Please design the partition between a servo motor's winding space and its encoder. It holds the rear bearing, which fixes the shaft both ways, and it is the encoder's seat. Datum: centre of the joint face toward the encoder cap, z toward the winding.

Housing and cap: 60 mm square outside, each corner cut back to 20.2 mm from both centre lines, to clear the heads of the motor's M5 mounting screws. Housing: face at z 4.5, bore 53 mm, M3 threads at (17, -26.6) and every 90 degrees on. Cap: bore 53 mm, 5.5 mm deep; its M3 screws arrive at (-17, -26.6) and every 90 degrees on, and need threads here. Their tips reach z 6, in holes 2.5 mm deep that the housing has for them. Bearing: 26 mm outside, 8 mm wide, front face at z 6.05, clamped by a plate with three M2.5 screws on a 17 mm radius at 90, 210 and 330 degrees. Encoder: 46.7 mm across, seat at z -3.5, three M2.5 screws on a 20 mm radius at 30, 150 and 270 degrees. A winding connector starts at z 9.4.

Loads are 113 N radial and 108 N toward the encoder. Both joints must keep coolant out. Yearly need: 50,000.

Everything here hangs on the bearing's axis, so I take an A380 die casting and turn its fits from both sides.

A spigot of 52.94 mm stands on each face, 4.3 mm long toward the housing and 5 mm toward the cap. Each has an O-ring groove centred 2 mm from its joint. The encoder drops into a 47 mm recess, which leaves 0.3 mm to align it.

The bearing seat ends at z -1.95 on a shoulder with a 21 mm hole; the shoulder takes the 108 N. The hub's front face lies at z 6, so the outer ring stands 0.05 mm proud and the clamping plate bears on it first.

Six ribs, 5.6 mm wide, run from the hub to the rim, one at each M2.5 screw. Between them the web is 3 mm thick. The M2.5 threads are blind. The cap's M3 threads go through the 4.5 mm rim, 1.5 diameters of hold, enough for a cover.

CAD program (FreeCAD, mm):

```python
"""Rear shield. Carries the fixed bearing and the encoder. Origin: the middle of the face that the cap bears on."""

import math
import FreeCAD as App
import Part
from FreeCAD import Vector

FRAME = 60
RELIEF = 20.2  # from the axis to the walls of the corner reliefs, which clear an M5 socket head by 0.3
RELIEF_R = 4.3
EDGE_R = 3
RIM_T = 4.5
LOBE = (17, 26.6)  # a frame screw: along its side, and out from the axis
STOCK = 0.4
OUTER_DRAFT = 1.5
INNER_DRAFT = 3.5
CAST_R = 1
LEAD_IN = 0.4
SLIP = 0.06  # H7/f7 on the spigots
PITCH = {2.5: 0.45, 3: 0.5, 4: 0.7}
CLEARANCE = {2.5: 2.9, 3: 3.4}
WEB_BORE = 21  # clears the bearing's inner ring
REAR_BEARING = (10, 26, 8)  # 6000 of class P5, whose width holds to 0.04
GROOVE_W = 2
GROOVE_DEPTH = 1.2
GROOVE_AT = 2  # from the joint's face to the middle of the groove
SPIGOT_D = 53
SHIELD_FRONT = RIM_T + 4.3
SHIELD_REAR = -5
RECESS_D = 47
HUB_D = 31
HUB_FRONT = 6
HUB_REAR = -3.5
SHIELD_WEB = (1, 4)
RIB_W = 5.6
NIP = 0.05  # the outer ring stands proud, so that the retainer bears on it
BEARING_FLOOR = HUB_FRONT + NIP - REAR_BEARING[2]
RETAINER_SCREW_R = 17
SHIELD_THREAD = 5.2
HOLDER_SCREW_R = 20

Z_AXIS = Vector(0, 0, 1)


def polar(radius, angle):
    return radius * math.cos(math.radians(angle)), radius * math.sin(math.radians(angle))


def turned(point, angle):
    """A corner (x, y, and its radius if it has one), turned about the origin."""
    c, s = polar(1, angle)
    return (point[0] * c - point[1] * s, point[0] * s + point[1] * c, *point[2:])


QUARTERS = (0, 90, 180, 270)
FRAME_SCREWS = [turned((LOBE[0], -LOBE[1]), a) for a in QUARTERS]
CAP_SCREWS = [turned((-LOBE[0], -LOBE[1]), a) for a in QUARTERS]
RETAINER_ANGLES = (90, 210, 330)
HOLDER_ANGLES = (90, 210, 330)
RETAINER_SCREWS = [polar(RETAINER_SCREW_R, a) for a in RETAINER_ANGLES]
HOLDER_SCREWS = [polar(HOLDER_SCREW_R, a) for a in HOLDER_ANGLES]
HOLDER_THREADS = [(x, -y) for x, y in HOLDER_SCREWS]  # as the shield has them


def outline(corners, z):
    """A wire at height z through corners (x, y, radius)."""
    points = [Vector(c[0], c[1], z) for c in corners]
    arcs = []
    for i, corner in enumerate(points):
        radius = corners[i][2]
        before = (points[i - 1] - corner).normalize()
        after = (points[(i + 1) % len(points)] - corner).normalize()
        half = before.getAngle(after) / 2
        reach = radius / math.tan(half)
        middle = (before + after).normalize() * (radius / math.sin(half) - radius)
        arcs.append((corner + before * reach, corner + middle, corner + after * reach))
    edges = []
    for arc, following in zip(arcs, arcs[1:] + arcs[:1]):
        edges.append(Part.Arc(*arc).toShape())
        edges.append(Part.makeLine(arc[2], following[0]))
    return Part.Wire(edges)


def revolved(corners):
    """Corners (radius, z), revolved about Z."""
    points = [Vector(r, 0, z) for r, z in corners]
    face = Part.Face(Part.makePolygon(points + points[:1]))
    return face.revolve(Vector(0, 0, 0), Z_AXIS, 360)


def seat(diameter, mouth, floor):
    """A bore with a lead-in at its mouth."""
    r, way = diameter / 2, math.copysign(1, floor - mouth)
    return revolved([(0, mouth), (r + LEAD_IN, mouth), (r, mouth + way * LEAD_IN), (r, floor), (0, floor)])


def spigot(diameter, face, tip):
    """A spigot with a lead-in at its end."""
    r, way = diameter / 2, math.copysign(1, tip - face)
    return revolved([(0, face), (r, face), (r, tip - way * LEAD_IN), (r - LEAD_IN, tip), (0, tip)])


def o_ring_groove(bore, z):
    inside, outside = bore / 2 - GROOVE_DEPTH, (bore + 1) / 2
    z0, z1 = z - GROOVE_W / 2, z + GROOVE_W / 2
    return revolved([(inside, z0), (outside, z0), (outside, z1), (inside, z1)])


def frame_section(z):
    """The drafted frame at height z. It has its full size at the front of the casting."""
    inset = (RIM_T + STOCK - z) * math.tan(math.radians(OUTER_DRAFT))
    side, relief = FRAME / 2 - inset, RELIEF - inset
    corner = [(side, relief, EDGE_R - inset), (relief, relief, RELIEF_R + inset), (relief, side, EDGE_R - inset)]
    return outline([turned(c, a) for a in QUARTERS for c in corner], z)


def drill_depth(size, thread):
    return thread + 2 * PITCH[size]


def tapped_hole(size, thread):
    """A blind tapped hole, down from its mouth."""
    core, depth = (size - PITCH[size]) / 2, drill_depth(size, thread)
    return revolved([(0, 0), (size / 2, 0), (size / 2, -thread), (core, -thread), (core, -depth),
                     (0, -depth - core * math.tan(math.radians(20)))])


def pocket_section(inset, z):
    """The pocket between the ribs at -30 and 30 degrees, drawn in by its draft."""
    outer = RECESS_D / 2 - 2 * STOCK - CAST_R - inset
    inner = HUB_D / 2 + inset
    side = RIB_W / 2 + inset
    radius = 1.5 * CAST_R - inset
    turn = App.Rotation(Z_AXIS, -30)

    def corner(circle, way):
        """A rounded corner, from the rib to the circle."""
        reach = circle - way * radius
        centre = Vector(math.sqrt(reach ** 2 - (side + radius) ** 2), side + radius, 0)
        to_rib = Vector(0, -1, 0)
        to_circle = centre * (way / reach)
        ways = (to_rib, (to_rib + to_circle).normalize(), to_circle)
        return [turn.multVec(centre + w * radius) + Vector(0, 0, z) for w in ways]

    a, b = corner(inner, -1), corner(outer, 1)
    c, d = [[Vector(p.x, -p.y, p.z) for p in points] for points in (b, a)]
    return Part.Wire([
        Part.makeLine(a[0], b[0]),
        Part.Arc(b[0], b[1], b[2]).toShape(),
        Part.Arc(b[2], Vector(outer, 0, z), c[2]).toShape(),
        Part.Arc(c[2], c[1], c[0]).toShape(),
        Part.makeLine(c[0], d[0]),
        Part.Arc(d[0], d[1], d[2]).toShape(),
        Part.Arc(d[2], Vector(inner, 0, z), a[2]).toShape(),
        Part.Arc(a[2], a[1], a[0]).toShape(),
    ])


def shield_pockets(hub, web):
    """What lies between the shield's hub, its rim and its ribs."""
    inset = abs(hub - web) * math.tan(math.radians(INNER_DRAFT))
    pocket = Part.makeLoft([pocket_section(0, hub), pocket_section(inset, web)], True, True)
    floor = [e for e in pocket.Edges if all(abs(v.Z - web) < 0.01 for v in e.Vertexes)]
    pocket = pocket.makeFillet(0.8 * CAST_R, floor)
    return [pocket.rotated(Vector(0, 0, 0), Z_AXIS, a) for a in range(0, 360, 60)]


shield = Part.makeLoft([frame_section(RIM_T), frame_section(0)], True, True)
shield = shield.multiFuse([
    spigot(SPIGOT_D - SLIP, RIM_T, SHIELD_FRONT),
    spigot(SPIGOT_D - SLIP, 0, SHIELD_REAR),
]).removeSplitter()

for tip, hub, web, way, groove in (
    (SHIELD_FRONT, HUB_FRONT, SHIELD_WEB[1], 1, RIM_T + GROOVE_AT),
    (SHIELD_REAR, HUB_REAR, SHIELD_WEB[0], -1, -GROOVE_AT),
):
    shield = shield.cut(o_ring_groove(SPIGOT_D, groove))
    shield = shield.cut(seat(RECESS_D, tip, hub))
    for pocket in shield_pockets(hub + way * STOCK, web):
        shield = shield.cut(pocket)

shield = shield.cut(seat(REAR_BEARING[1], HUB_FRONT, BEARING_FLOOR))
shield = shield.cut(Part.makeCylinder(WEB_BORE / 2, 20, Vector(0, 0, -10)))

for x, y in FRAME_SCREWS:
    shield = shield.cut(Part.makeCylinder(CLEARANCE[3] / 2, RIM_T + 2, Vector(x, y, -1)))
for x, y in CAP_SCREWS:
    shield = shield.cut(Part.makeCylinder(3 / 2, RIM_T + 2, Vector(x, y, -1)))

thread = tapped_hole(2.5, SHIELD_THREAD)
for x, y in RETAINER_SCREWS:
    shield = shield.cut(thread.translated(Vector(x, y, HUB_FRONT)))
thread = thread.rotated(Vector(0, 0, 0), Vector(1, 0, 0), 180)
for x, y in HOLDER_THREADS:
    shield = shield.cut(thread.translated(Vector(x, y, HUB_REAR)))

result = shield.removeSplitter()
Part.show(result)
```
